- The larger gear of a 4:1 spur stage, used alike in the winch and both hip drives of a body-worn lifting suit.
- Driven by a 17-tooth pinion: module 1, 20 degrees, no profile shift, 9.5 mm wide, centre distance 42.5 mm.
- Sits on a ground shaft seat, 12.03 mm across and 8 long, and must not slip on it.
- Other gears turn close to both faces: there is 9.6 mm between them.
- Torque: 4.7 N m rated and 9.4 at the motor's peak. In the winch a brake can hold up to 13.6 N m through it.
- Runs in grease in a closed case.
- The wearer carries it, so every gram counts.
- 300 a year.

A ratio of 4 on 17 teeth gives 68 teeth, 70 mm over the tips. I make the face 8 mm wide, which leaves room beside the neighbouring gears. With the brake holding, the teeth carry 13.6 / 0.034 = 400 N. That bends them at about 400 / (8 x 1 x 0.43) = 116 MPa, which is low for 16MnCr5. The steel is there for wear. The case is only 0.2 mm deep, so module 1 teeth keep a tough core.

The bore is ground to 12 mm and pressed on, 0.03 mm tight. With a 19.6 mm hub and friction of 0.12 that holds about 32 N m, so no key is needed.

Strength to spare lets me take weight out. A recess leaves a 3 mm web, and six 17.5 mm holes go through it. Together they save about 130 g a wheel, or 0.4 kg in each suit. The wheel is turned, recessed and drilled before hobbing.

The part in CadQuery (millimetres):

```python
"""Second wheel."""

import math
import cadquery as cq

LEAD = 0.4  # lead-in of bores and shaft ends
MODULE, TEETH, Z0, Z1 = 1, 68, 15.5, 23.5
BACKLASH = 0.06
WHEEL_BORE = 12
WHEEL_HOLES = (21, 17.5)  # circle radius, hole
WHEEL_WEB, WEB_FILLET, WEB_RADII = 3, 1, (9.8, 30)  # the web's thickness and fillet; where it meets hub and rim
TIP_D = MODULE * (TEETH + 2)


def polar(r, angle):
    return (r * math.cos(math.radians(angle)), r * math.sin(math.radians(angle)))


def toothed_blank():
    """The involute teeth, 20 degrees; a tooth points along X."""
    pressure = math.radians(20)
    base, tip = MODULE * TEETH / 2 * math.cos(pressure), TIP_D / 2 + 0.05
    root = TIP_D / 2 - 2.25 * MODULE
    middle = (2 * root + tip) / 3

    def involute(a):
        return math.tan(a) - a

    thick = (math.pi / 2 - BACKLASH / MODULE) / TEETH + involute(pressure)

    def half(r):
        return math.degrees(thick - involute(math.acos(base / r)))

    outline = cq.Workplane("XY", origin=(0, 0, Z0)).moveTo(*polar(root, -half(root)))
    for k in range(TEETH):
        a = 360 * k / TEETH
        if k:
            outline = outline.lineTo(*polar(root, a - half(root)))
        outline = (
            outline
            .threePointArc(polar(middle, a - half(middle)), polar(tip, a - half(tip)))
            .lineTo(*polar(tip, a + half(tip)))
            .threePointArc(polar(middle, a + half(middle)), polar(root, a + half(root)))
        )
    return outline.close().extrude(Z1 - Z0)


def wheel_recess():
    hub, rim = WEB_RADII
    return (
        cq.Workplane("XY", origin=(0, 0, Z0 + WHEEL_WEB))
        .circle(rim)
        .circle(hub)
        .extrude(Z1 - Z0 - WHEEL_WEB)
        .faces("<Z")
        .edges()
        .fillet(WEB_FILLET)
    )


def wheel_holes():
    radius, d = WHEEL_HOLES
    return (
        cq.Workplane("XY", origin=(0, 0, Z0))
        .polarArray(radius, 0, 360, 6)
        .circle(d / 2)
        .extrude(Z1 - Z0)
    )


def make_second_wheel():
    return (
        cq.Workplane("XY", origin=(0, 0, Z0))
        .circle(TIP_D / 2)
        .circle(WHEEL_BORE / 2)
        .extrude(Z1 - Z0)
        .faces("|Z")
        .edges()
        .chamfer(LEAD)
        .cut(wheel_recess())
        .cut(wheel_holes())
        .intersect(toothed_blank())
    )


result = make_second_wheel()
```
